- Two of these, one on each side, support and guide a robot's battery as it slides in from the front. They also stiffen the base plate from front to back.
- Datum for the right side: plate top, robot's middle; x to the right, y to the back.
- Battery: 130 mm wide, 195 mm long, 10.6 kg, standing from y = -153 to 42. Its side is at x = 65.
- Base plate: 5 mm aluminium, 480 mm deep, weakened by wide wheel openings. M4 threads at x = 57, y = 0, ±110 and ±185.
- A motor opening from x = 46 to 110 and y = 39 to 71 has to be bridged.
- The battery's strap rises from x = 73.5 outward.
- On the left, the plate's threads and motor opening are the same, turned half round; battery and strap are mirrored. One part number should serve both sides.
- Indoors; 80 a year.

An angle does both jobs: its foot carries the battery, and its upright guides the battery and stiffens the plate. Steel is three times as stiff as the plate's aluminium, so 3 mm S235 with a 30 mm upright helps much more than its size suggests. It is laser-cut, folded and zinc plated.

The upright's outer face stands at x = 72, clear of the strap. Its inner face is 4 mm from the battery, so that the battery's edge rests on the flat foot and not on the bend's radius. The 22 mm foot gives 15 mm of support.

At 400 mm long, the rail spans the weakened part of the plate and bridges the motor opening. It is symmetrical about its middle, so a half turn makes it fit the left side. Both ends of the upright slope down.

The battery slides over some of the five screws. Their countersinks are 9.4 mm wide, which sinks the heads 0.2 mm so that nothing catches.

The part in FreeCAD (millimetres):

```python
"""Battery rail, as it lies on the right side. Here x = 0 is the upright's outer face, which stands 72 mm from the robot's middle; y and z start from the brief's datum."""

import math
import FreeCAD as App
import Part
from FreeCAD import Vector

STEEL_T = 3
RAIL_L = 400
RAIL_H = 30
RAIL_FOOT = 22
RAIL_BOLT = 15
RAIL_SCREW_Y = (-185, -110, 0, 110, 185)
RAIL_SINK = 9.4
CLEAR = {3: 3.4, 4: 4.5, 5: 5.5, 6: 6.6, 8: 9}


def tan(degrees):
    return math.tan(math.radians(degrees))


def setback(thickness, angle=90, radius=None):
    """From the outside corner of a bend to where the flat ends; the inside radius is one thickness unless given."""
    return ((radius or thickness) + thickness) * tan(abs(angle) / 2)


half, bend = RAIL_L / 2, setback(STEEL_T)

# Bent section, drawn at the rail's low y end
middle = Vector(-bend, -half, bend)
diagonal = Vector(1, 0, -1).normalize()
p1 = Vector(-RAIL_FOOT, -half, 0)
p2 = Vector(-bend, -half, 0)
p3 = Vector(0, -half, bend)
p4 = Vector(0, -half, RAIL_H)
p5 = Vector(-STEEL_T, -half, RAIL_H)
p6 = Vector(-STEEL_T, -half, bend)
p7 = Vector(-bend, -half, STEEL_T)
p8 = Vector(-RAIL_FOOT, -half, STEEL_T)
section = Part.Wire([
    Part.LineSegment(p1, p2).toShape(),
    Part.Arc(p2, middle + diagonal * (2 * STEEL_T), p3).toShape(),
    Part.LineSegment(p3, p4).toShape(),
    Part.LineSegment(p4, p5).toShape(),
    Part.LineSegment(p5, p6).toShape(),
    Part.Arc(p6, middle + diagonal * STEEL_T, p7).toShape(),
    Part.LineSegment(p7, p8).toShape(),
    Part.LineSegment(p8, p1).toShape(),
])
rail = Part.Face(section).extrude(Vector(0, RAIL_L, 0))

# Sloped upper corners of the upright
for side in (-1, 1):
    corner = Part.makePolygon([
        Vector(-STEEL_T, side * half, bend + 8),
        Vector(-STEEL_T, side * half, RAIL_H),
        Vector(-STEEL_T, side * (half - 16), RAIL_H),
        Vector(-STEEL_T, side * half, bend + 8),
    ])
    rail = rail.cut(Part.Face(corner).extrude(Vector(STEEL_T, 0, 0)))

# Countersunk screw holes in the foot
sink_depth = (RAIL_SINK - CLEAR[4]) / 2 / tan(90 / 2)
for y in RAIL_SCREW_Y:
    rail = rail.cut(Part.makeCylinder(CLEAR[4] / 2, STEEL_T, Vector(-RAIL_BOLT, y, 0)))
    rail = rail.cut(Part.makeCone(CLEAR[4] / 2, RAIL_SINK / 2, sink_depth, Vector(-RAIL_BOLT, y, STEEL_T - sink_depth)))

result = rail.removeSplitter()
Part.show(result)
```
